Needed: a spring that keeps a fibre ferrule pressed against a moulded lens block, 200,000 a year, fitted by hand tool from above. Datum, mm: lens block's rear face x=0, fibre axis z=0.
- Lens block: x=0 to 6.5, top z=1.3. Above z=0.25 its rear face leans outward at 30 degrees, over a width of 7, as a hook, its tip rounded to 0.3.
- Ferrule: x=6.5 to 10.5, collar 7 wide, top z=1.5.
- A fibre ribbon, 3.1 wide, leaves the ferrule's rear along the axis and mustn't be touched.
- Press with at least 5 N, in line with the fibres so the joint doesn't tilt.
- A metal roof lies at z=2.35.
- Up to 85 °C for the product's life.

A bridge over both parts, with a jaw at each end, needs nothing from the board. I blank it from 0.2 mm spring-hard stainless 301 and form it on a multi-slide. It is 6.4 wide.

The jaws slope in at 30 degrees and touch at z = -0.1, 10.5 apart. Below that they flare out again as a lead-in. The force runs along the fibres, 0.1 below their axis. That is well inside the middle third of the ferrule's 2.5 high face, which reaches 0.4 either way, so the joint stays shut without tilting. The rear jaw tucks under the hook. With bends of 0.8 inside and knees at z = 0, its top bend would cut 0.04 into the hook's rounded tip, and this jaw would bear there, about 0.9 above the fibres. Bends of 0.5 clear the hook by 0.03, and knees 0.1 lower make that 0.08. Bends this tight, 2.5 times the thickness, need the strip's grain to run along the clip. The front one is forked by a 3.6 slot, which leaves 0.25 a side for the ribbon. The back's top is at z = 2.1, 0.25 under the roof.

This is the fitted shape; the jaws are formed about 8 degrees tighter, for an estimated 6 N that has to be tested. The fork is the weak section: 6 N x 2.1 mm on two 1.4 mm strips is about 675 MPa, which calls for spring-hard strip.

CAD program (FreeCAD, mm):

```python
"""Spring clip."""

import FreeCAD as App
import Part
from FreeCAD import Vector
from math import cos, radians, sin, tan

SHORT_L = 4
LENS_X = 16.9
LENS_END = 23.4
CLIP_T = 0.2
CLIP_R = 0.5
CLIP_W = 6.4
CLIP_RISE = 2
KNEE_DROP = 0.1  # the jaws touch this far below the fibres, to clear the lens block's hook
FORK_W = 3.6
CLIP_SPAN = LENS_END + SHORT_L - LENS_X
FORK_X = CLIP_SPAN - 2
JAW_ANGLE = 30
JAW_TIP = 0.9


def lean(height, angle):
    return height * tan(radians(angle))


def polar(center, radius, angle):
    """The point at an angle on a circle in the clip's section."""
    return center + Vector(radius * cos(radians(angle)), 0, radius * sin(radians(angle)))


def bend(center, radius, start, middle, end):
    return Part.Arc(
        polar(center, radius, start),
        polar(center, radius, middle),
        polar(center, radius, end),
    ).toShape()


# The middle line of the rear jaw: corners (x, z) from the lens block's rear face and the underside of the back.
top, knee, angle = CLIP_T / 2, CLIP_T / 2 - CLIP_RISE - KNEE_DROP, radians(JAW_ANGLE)
mid_r = CLIP_R + CLIP_T / 2
outer_r = CLIP_R + CLIP_T
corner = mid_r / cos(angle) - CLIP_R - CLIP_T
side = -CLIP_W / 2
tip = Vector(corner - JAW_TIP * sin(angle), side, knee - JAW_TIP * cos(angle))

# Centres of the two bends
knee_bend = Vector(corner - mid_r / cos(angle), side, knee)
top_bend = Vector(
    corner - lean(top - knee, JAW_ANGLE) + lean(mid_r, 45 + JAW_ANGLE / 2),
    side,
    top - mid_r,
)
top_start = 180 + JAW_ANGLE
top_middle = (top_start + 90) / 2

# Half of the strip, from the rear jaw to the middle of the back
outline = Part.Wire([
    Part.makePolygon([
        polar(knee_bend, outer_r, -JAW_ANGLE),
        polar(tip, CLIP_T / 2, -JAW_ANGLE),
        polar(tip, CLIP_T / 2, 180 - JAW_ANGLE),
        polar(knee_bend, CLIP_R, -JAW_ANGLE),
    ]),
    bend(knee_bend, CLIP_R, -JAW_ANGLE, 0, JAW_ANGLE),
    Part.makePolygon([
        polar(knee_bend, CLIP_R, JAW_ANGLE),
        polar(top_bend, outer_r, top_start),
    ]),
    bend(top_bend, outer_r, top_start, top_middle, 90),
    Part.makePolygon([
        polar(top_bend, outer_r, 90),
        Vector(CLIP_SPAN / 2, side, CLIP_T),
        Vector(CLIP_SPAN / 2, side, 0),
        polar(top_bend, CLIP_R, 90),
    ]),
    bend(top_bend, CLIP_R, 90, top_middle, top_start),
    Part.makePolygon([
        polar(top_bend, CLIP_R, top_start),
        polar(knee_bend, outer_r, JAW_ANGLE),
    ]),
    bend(knee_bend, outer_r, JAW_ANGLE, 0, -JAW_ANGLE),
])
half_clip = Part.Face(outline).extrude(Vector(0, CLIP_W, 0))
clip = half_clip.fuse(half_clip.mirror(Vector(CLIP_SPAN / 2, 0, 0), Vector(1, 0, 0)))

fork = Part.makeBox(5, FORK_W, 4, Vector(FORK_X, -FORK_W / 2, -3))
upright = [e for e in fork.Edges if abs(e.tangentAt(e.FirstParameter).z) > 0.9]
fork = fork.makeFillet(0.5, upright)
clip = clip.cut(fork).removeSplitter()

result = clip
Part.show(result)
```
